Rod antennas stand on the flat roof of a survey vehicle, and each needs a raised seat so that its connector and cable have room underneath.

The roof is 3 mm aluminium sheet. The datum is a 12 mm cable hole in it, directly below the antenna's axis; it has a rubber grommet. You may drill the roof elsewhere, and its underside can be reached. The antenna is up to 820 mm tall and weighs 0.42 kg. It has a 16 mm threaded neck, 20 mm long, fixed with a nut 20 mm across flats and 5 mm thick. A 5 mm cable leaves the neck downward.

A branch may drag at the tip with 15 N. The antenna must come off for transport with a spanner from the side. Rain and mud. Thirty a year.

The seat must be open at the sides for a spanner, so I fold a strip into a Z: foot, upright and shelf. It is laser-cut from 5 mm 5052-H32, 44 mm wide, and folded at a 7.5 mm inside radius, which this alloy takes without cracking. It needs no coating.

The shelf's top is 48 mm over the roof. Of the 20 mm neck, 15 mm shows below the shelf, leaving 28 mm for the cable to reach its hole. The upright's face is 27.5 mm from the antenna's axis, so the nut can turn.

15 N at 820 mm is 12.3 N m. Across the shelf's 16.5 mm hole only 27.5 mm of width remains, a section modulus of 115 mm³, and the stress is 107 MPa. Unwelded 5052-H32 yields near 190 MPa, so I keep the bracket bolted rather than welded. Two M5 bolts hold its foot, 24 mm apart, outside the upright where a key reaches them.

The model, in FreeCAD:

```python
"""Antenna bracket."""

import FreeCAD as App
import Part
from FreeCAD import Vector

MAST_STEP = 48
MAST_FOOT = 42
MAST_W = 44
MAST_T = 5
MAST_SCREW = (-54, 12)
CLEAR = {3: 3.4, 4: 4.5, 5: 5.5, 6: 6.6, 8: 9, 10: 11, 12: 13.5, 16: 17}


def holes(shape, spots, d):
    return shape.cut([Part.makeCylinder(d / 2, MAST_STEP + 2, Vector(x, y, -1)) for x, y in spots])


def round_bends(shape, corners, r):
    """Round the edges along y that pass through the (x, z) corners."""
    mids = [Vector(x, 0, z) for x, z in corners]
    edges = [e for e in shape.Edges if any(e.CenterOfMass.distanceToPoint(m) < 0.001 for m in mids)]
    return shape.makeFillet(r, edges)


MAST_SCREWS = [(MAST_SCREW[0], s * MAST_SCREW[1]) for s in (-1, 1)]

t, web = MAST_T, -30
left, right = web - t / 2, web + t / 2
foot_end = web - MAST_FOOT + 6

section = [
    (foot_end, 0),
    (right, 0),
    (right, MAST_STEP - t),
    (20, MAST_STEP - t),
    (20, MAST_STEP),
    (left, MAST_STEP),
    (left, t),
    (foot_end, t),
]
points = [Vector(x, -MAST_W / 2, z) for x, z in section]
bracket = Part.Face(Part.makePolygon(points + points[:1])).extrude(Vector(0, MAST_W, 0))

# inner and outer radii of the two bends
bracket = round_bends(bracket, [(left, t), (right, MAST_STEP - t)], 1.5 * t)
bracket = round_bends(bracket, [(right, 0), (left, MAST_STEP)], 2.5 * t)

bracket = holes(bracket, MAST_SCREWS, CLEAR[5])
bracket = holes(bracket, [(0, 0)], 16.5)  # N-type bulkhead

result = bracket
Part.show(result)
```
